Operators watch glass being scribed through the sides of the guard, and the same panes keep hands out and splinters in. The opening in the aluminium frame is 440 wide and 955 high. From its centre, small brackets with M4 threads stand inside the edges: on both sides at heights -227.5 and +276.5, and at the middle of the top and bottom edges. Each thread is 13 mm in from the opening's edge.

The pane lies flat against the brackets, and its outer face should be flush with the frame, 5 mm in front of them. It carries only its own weight. The room runs from 15 to 35 degrees, and assembly is at about 20. One pane must fit either side. Eighty a year.

Clear cast acrylic suits a window that carries nothing but itself. It is far lighter than glass and leaves the laser with a clean edge, so the outline and six holes are finished in one cut. At 5 mm thick it comes flush with the frame, and the pane weighs about 2.5 kg.

Acrylic grows more than the aluminium round it, by roughly 0.05 mm per metre and degree. I make the pane 438 x 953, which leaves 1 mm all round. The holes are 5.2 for M4 screws, so each has 0.6 mm of play. The farthest hole is 464.5 from the centre and shifts about 0.35 mm over 15 degrees, so the screws don't strain it.

The holes sit 12 mm in from the pane's edge. The pattern is the same left and right, so turning the pane over fits it to the other side.

The part in OpenSCAD (millimetres):

```openscad
// Side pane.

$fn = 96;
eps = 0.01;

SIDES = [-1, 1];
TOP = 1830;
DECK = 815;
PANE = 5;
PROFILE = 30;
GUARD_D = 500;
OPEN_TOP = TOP - PROFILE;
SIDE_SPAN = GUARD_D - 2 * PROFILE;
CLIP_HOLE = 13;
SIDE_CLIPS_Z = [1095, 1599];

// Holes through a sheet centred on z = 0.
module holes(points, d, depth) {
    for (p = points)
        translate(p)
            cylinder(d = d, h = depth + 2 * eps, center = true);
}

module rect(w, h, r) {
    offset(r = r)
        square([w - 2 * r, h - 2 * r], center = true);
}

SIDE_PANE_Z = [DECK + PROFILE, OPEN_TOP];
w = SIDE_SPAN;
h = SIDE_PANE_Z[1] - SIDE_PANE_Z[0];
mid_z = (SIDE_PANE_Z[0] + SIDE_PANE_Z[1]) / 2;

// Clip holes, set in from the edges of the opening
SIDE_CLIPS = [
    for (s = SIDES, z = SIDE_CLIPS_Z) [s * (w / 2 - CLIP_HOLE), z - mid_z],
    for (s = SIDES) [0, s * (h / 2 - CLIP_HOLE)]
];

difference() {
    linear_extrude(height = PANE, center = true)
        rect(w - 2, h - 2, 2);
    holes(SIDE_CLIPS, 5.2, PANE);
}
```
